Two small bevel gears in a differential share the torque between the left and right output gears. Design that small gear; 600 are needed a year.

- It meshes with two output gears at 90°. Each has 16 straight teeth of module 4 at the outer end, 25° pressure angle and an addendum of 0.85 module. The teeth cover the outer 28 % of the cone.
- It turns on a hardened pin of 16.02 mm through the point where the axes meet.
- The case round it is bored to 94 mm about the output axis, so everything must stay within 47 mm of that axis.
- Worst load: 6 kN at each of its two meshes, so 12 kN on the pin.
- It turns on the pin only in bends, slowly, in grease.

The gear must match its mates, so it has 16 teeth of module 4 as well. It is forged in 16MnCr5 and the teeth are then milled, which suits short, thick teeth on a small blank. Case-hardening gives hard flanks over a tough core.

The free choice is at the back. It is turned to a dome of 46.8 mm radius about the axes' crossing, 0.2 mm inside the case. A flat back, 38 mm from the crossing, would leave a bore of 12.3 mm; the dome lengthens it to 20.4 mm. Pressure on the pin is then 12,000 / (16 × 20.4) = 37 MPa; with the flat back it would be 61.

The bore is 16.1 mm, which leaves 0.08 mm for grease. The dome is also the seat for the thrust when the teeth push the gear outward, at worst with 12 kN × tan 25° × sin 45° = 4 kN. A flat back would touch first with its edge, which is sharp and would meet the case at only two points. It would dig into the softer steel there, however seldom the gear turns.

The dome bears on the case along a line. As the case's radius is 0.2 mm larger, only about 9 mm on each side of the pin carry load. By Hertz's formula the pressure there is √(4,000 / 18 × 115,000 / (π × 46.8)) = 420 MPa, with 115,000 MPa for steel on steel. The case's C45 yields at about 275 MPa in tension, and in a line contact at 1.8 × 275 = 495 MPa. Close to the pin the pressure is higher, and the case beds in slightly there.

The part in CadQuery (millimetres):

```python
"""Spider gear."""

import math
import cadquery as cq


def sin(degrees):
    return math.sin(math.radians(degrees))


def cos(degrees):
    return math.cos(math.radians(degrees))


def tan(degrees):
    return math.tan(math.radians(degrees))


def polar(radius, angle, centre=(0, 0)):
    return (centre[0] + radius * cos(angle), centre[1] + radius * sin(angle))


SIDES = (-1, 1)  # left, right
PLAY = 0.1  # running and sliding fits, on the diameter
BEVEL_MODULE = 4
BEVEL_TOE = 0.72
BEVEL_BACKLASH = 0.075
MITRE_TEETH = 16
BEVEL_ANGLE, BEVEL_TIP, BEVEL_ROOT, BEVEL_FLARE = 25, 0.85, 1.1, 14  # stub teeth, forged and then milled
SPIDER_DOME = 46.8  # radius of the turned back about the apex; it bears on the case
CROSS_PIN = (16, 107)


def flank(module, teeth, backlash, root, tip, angle, flare):
    """(radius, half the tooth's angle there) at the root, and at three points up the involute; its foot leans out by flare."""
    pitch_r = module * teeth / 2
    base_r = pitch_r * cos(angle)

    def half(r):
        press = math.acos(min(base_r / r, 1))
        return math.degrees((module * math.pi / 2 - backlash) / (2 * pitch_r) + tan(angle) - math.radians(angle) - math.tan(press) + press)

    low, top = pitch_r - root * module, pitch_r + tip * module
    first = max(base_r / cos(flare), low)
    return [(low, half(first) + math.degrees((first - low) * tan(flare) / low)), *((r, half(r)) for r in (first, (first + top) / 2, top))]


def bevel_point(teeth, mate, rise, share, module):
    """(r, z) from the apex of a point that stands rise above the pitch cone at the heel, scaled toward the apex by share."""
    cone = math.degrees(math.atan2(teeth, mate))
    return ((module * teeth / 2 + rise * cos(cone)) * share, (module * mate / 2 - rise * sin(cone)) * share)


def bevel_rim(teeth, mate, module=BEVEL_MODULE):
    """The blank's corners round the teeth: toe root, toe tip, heel tip, heel root."""
    low, top = (module * rise for rise in (-BEVEL_ROOT - 0.2, BEVEL_TIP))
    return [bevel_point(teeth, mate, rise, share, module) for rise, share in ((low, BEVEL_TOE), (top, BEVEL_TOE), (top, 1), (low, 1))]


def bevel_flank(teeth, mate, side, module=BEVEL_MODULE):
    """One side of a tooth gap at the heel: its root, three points up the involute of the back cone, and a point clear of the tip."""
    virtual = teeth * math.hypot(teeth, mate) / mate
    back_r = module * virtual / 2
    rows = flank(module, virtual, BEVEL_BACKLASH * module, BEVEL_ROOT, BEVEL_TIP + 0.1, BEVEL_ANGLE, BEVEL_FLARE)
    points = []
    for rise, half in rows + [(rows[3][0] + module, rows[3][1])]:
        r, z = bevel_point(teeth, mate, rise - back_r, 1, module)
        points.append(cq.Vector(*polar(r, 180 / teeth + side * (180 / teeth - half * virtual / teeth)), z))
    return points


def bevel_gaps(teeth, mate):
    """The gaps between straight bevel teeth, with a tooth on +x and the apex at the origin."""
    def gap(share):
        flanks = [[p * share for p in bevel_flank(teeth, mate, s)] for s in SIDES]
        edges = [cq.Edge.makeLine(flanks[0][k], flanks[1][k]) for k in (0, 4)]
        for root, foot, middle, tip, clear in flanks:
            edges += [
                cq.Edge.makeThreePointArc(foot, middle, tip),
                cq.Edge.makeLine(tip, clear),
                cq.Edge.makeLine(root, foot),
            ]
        return cq.Wire.assembleEdges(edges)

    cutter = cq.Solid.makeLoft([gap(BEVEL_TOE - 0.1), gap(1.1)], True)
    return cq.Workplane("XY").newObject(
        [cutter.moved(cq.Location((0, 0, 0), (0, 0, 1), 360 * i / teeth)) for i in range(teeth)]
    )


def make_spider_gear():
    top = SPIDER_DOME + 1  # the blank stands over the dome that is turned from it
    rim = bevel_rim(MITRE_TEETH, MITRE_TEETH)
    return (
        cq.Workplane("XZ")
        .polyline([(0, rim[0][1]), *rim, (rim[-1][0] - 1, top), (0, top)])
        .close()
        .revolve(360, (0, 0, 0), (0, 1, 0))
        .intersect(cq.Workplane("XY").sphere(SPIDER_DOME))
        .cut(bevel_gaps(MITRE_TEETH, MITRE_TEETH))
        .cut(cq.Workplane("XY").circle((CROSS_PIN[0] + PLAY) / 2).extrude(top))
    )


result = make_spider_gear()
```
